Closes the cup that holds a small motor under a toy drone's propeller. Datum: motor axis at the cup's rim, z up.
- Motor: can 7.0 mm across, top at z 7.3. A 2.2 mm nose rises 0.6 mm further, with a 1 mm shaft through it.
- Propeller hub: 3.8 mm across, underside at z 8.6, turning.
- Cup: 9.3 mm outside. Three barbs at 60, 180 and 300 degrees, each 2.2 mm wide, stand out 0.4 mm with a square ledge at z -2.45.
- Struts leave the cup at 0, 120 and 240 degrees. The highest are 0.4 mm below the rim at the cup's wall and rise outward at 25 degrees.
- Load: the propeller pulls the motor upward with 0.2 N, and crashes pull harder. The motor sheds up to 2.5 W.
- It must come off when a motor is changed. 800,000 a year.

The cap has to snap over barbs and come off again, which PP allows. Three loops hang between the struts, each with an eye 2.5 mm wide. A loop bends out 0.32 mm to pass its barb. With 0.85 mm of thickness and 2.6 mm from the rim down to the eye's lower edge, which passes the barb last, that is 1.5 x 0.85 x 0.32 / 2.6² = 6.0% strain, for a moment only. Each eye leaves 0.15 mm past the ledge, so the cap seats on the rim and not on the barbs.

A collar stiffens the rim where the loops start. It ends at 5.3 mm radius, because the rising struts come within 0.1 mm of it there.

Inside, the top 2.5 mm fits the can with 0.02 mm a side and keeps the motor upright. The roof is 0.8 mm thick, 0.2 mm above the can and 0.3 mm below the hub, with a 4.4 mm hole for the nose.

Three windows, 4.8 mm high, let heat out. Each is formed by a slide.

The part in build123d (millimetres):

```python
"""Motor cap. The cup's rim, from which the brief measures z, lies at z = 18.5 here."""

import functools
import math
from build123d import *

WALL = 0.8                          # PP mouldings
DRAFT = 1.0
POD_R = 4.65
POD_BORE_R = 3.65
POD_TOP = 18.5
BARB_W = 2.2
BARB_Z = 16.05
BARB_PLAY = 0.15
CAP_TOP, CAP_HOLE_D = 26.8, 4.4
WINDOW_W, WINDOW_Z = 2.7, (20.8, 25.6)
LOOP_W, LOOP_T, LOOP_BOTTOM, LOOP_TOP, LOOP_PLAY = 4.2, 0.85, 15.1, 21.3, 0.08
BAND_R, BAND_TOP = 5.3, 19.9        # the collar round the cap's rim
MOTOR_D = 7.0


def tan(degrees):
    return math.tan(math.radians(degrees))


def polar(r, degrees):
    return r * math.cos(math.radians(degrees)), r * math.sin(math.radians(degrees))


LATCHES = [Rot(0, 0, a) for a in (60, 180, 300)]


def turned(*corners):
    """A solid of revolution about z, from corners (r, z)."""
    with BuildPart() as body:
        with BuildSketch(Plane.XZ):
            with BuildLine():
                Polyline(*corners, close=True)
            make_face()
        revolve(axis=Axis.Z)
    return body.part


def post(d, z0, z1, draft=DRAFT):
    """A round post or pin, d across at z0, that narrows toward z1."""
    return turned((0, z0), (d / 2, z0), (d / 2 - abs(z1 - z0) * tan(draft), z1), (0, z1))


def block(x0, x1, y0, y1, z0, z1, draft=0.0):
    """A block with these sides at z0, that narrows toward z1."""
    lean = abs(z1 - z0) * tan(draft)
    with BuildPart() as body:
        for z, less in ((z0, 0), (z1, 2 * lean)):
            with BuildSketch(Plane.XY.offset(z)):
                with Locations(((x0 + x1) / 2, (y0 + y1) / 2)):
                    Rectangle(abs(x1 - x0) - less, abs(y1 - y0) - less)
        loft(ruled=True)
    return body.part


def cap_windows(more=0.0):
    """The motor cap's three cooling windows, over the struts. Two open along y, as their slides draw"""
    low, high = WINDOW_Z
    x, slant = polar(POD_R, 120)[0] + 0.15, math.cos(math.radians(30))
    windows = []
    for width, place in ((WINDOW_W, Plane((POD_BORE_R - 0.6, 0, 0), x_dir=(0, 1, 0), z_dir=(1, 0, 0))),
                         (WINDOW_W * slant, Plane((x, 1.0, 0), x_dir=(-1, 0, 0), z_dir=(0, 1, 0))),
                         (WINDOW_W * slant, Plane((x, -1.0, 0), x_dir=(1, 0, 0), z_dir=(0, -1, 0)))):
        with BuildPart() as window:
            with BuildSketch(place) as face:
                with Locations((0, (low + high) / 2)):
                    Rectangle(width, high - low)
                fillet(face.vertices().group_by(Axis.Y)[0], 1.1)
                fillet(face.vertices().group_by(Axis.Y)[-1], 0.3)
            extrude(amount=POD_R + more)
        windows.append(window.part)
    return windows


def loop_eye():
    return block(POD_R - 0.5, POD_R + 2, -BARB_W / 2 - BARB_PLAY, BARB_W / 2 + BARB_PLAY, BARB_Z - BARB_PLAY, LOOP_TOP + 1)


@functools.cache
def make_motor_cap():
    inner, outer, top = POD_R + LOOP_PLAY, POD_R + LOOP_PLAY + LOOP_T, CAP_TOP - WALL
    with BuildPart() as loop:
        add(turned((inner + 0.3, LOOP_BOTTOM), (outer, LOOP_BOTTOM), (outer + 0.03, LOOP_BOTTOM + 0.65), (outer - 0.03, LOOP_TOP - 1.8), (POD_R - 0.3, LOOP_TOP),
                   (POD_R - 0.3, POD_TOP), (inner, POD_TOP), (inner, LOOP_BOTTOM + 0.45)).rotate(Axis.Z, 180))
        with BuildSketch(Plane.YZ) as face:
            side = [(LOOP_W / 2 - abs(z - POD_TOP) * tan(DRAFT), z) for z in (LOOP_BOTTOM, POD_TOP, LOOP_TOP)]
            with BuildLine():
                Polyline(*side, *[(-y, z) for y, z in side[::-1]], close=True)
            make_face()
            fillet(face.vertices().group_by(Axis.Y)[0], 0.6)
        extrude(amount=2 * POD_R, mode=Mode.INTERSECT)
        add(loop_eye(), mode=Mode.SUBTRACT)
    with BuildPart() as band:
        add(turned((0, POD_TOP), (BAND_R, POD_TOP), (BAND_R - 0.03, BAND_TOP), (POD_R - 0.3, WINDOW_Z[0] - 0.1), (0, WINDOW_Z[0] - 0.1)))
        with Locations(*LATCHES):
            add(loop_eye(), mode=Mode.SUBTRACT)
    with BuildPart() as cap:
        add(post(2 * POD_R, POD_TOP, CAP_TOP, 0.7))
        fillet(cap.edges().sort_by(Axis.Z)[-1], 0.4)
        add(band.part)
        with Locations(*LATCHES):
            add(loop.part)
        add(turned((0, POD_TOP), (POD_BORE_R + 0.25, POD_TOP), (POD_BORE_R, POD_TOP + 0.4), (MOTOR_D / 2 + 0.02, top - 2.5),
                   (MOTOR_D / 2 + 0.02, top), (0, top)), mode=Mode.SUBTRACT)
        add(post(CAP_HOLE_D, top, CAP_TOP, 0), mode=Mode.SUBTRACT)
        add(cap_windows(), mode=Mode.SUBTRACT)
    return cap.part


result = make_motor_cap()
```
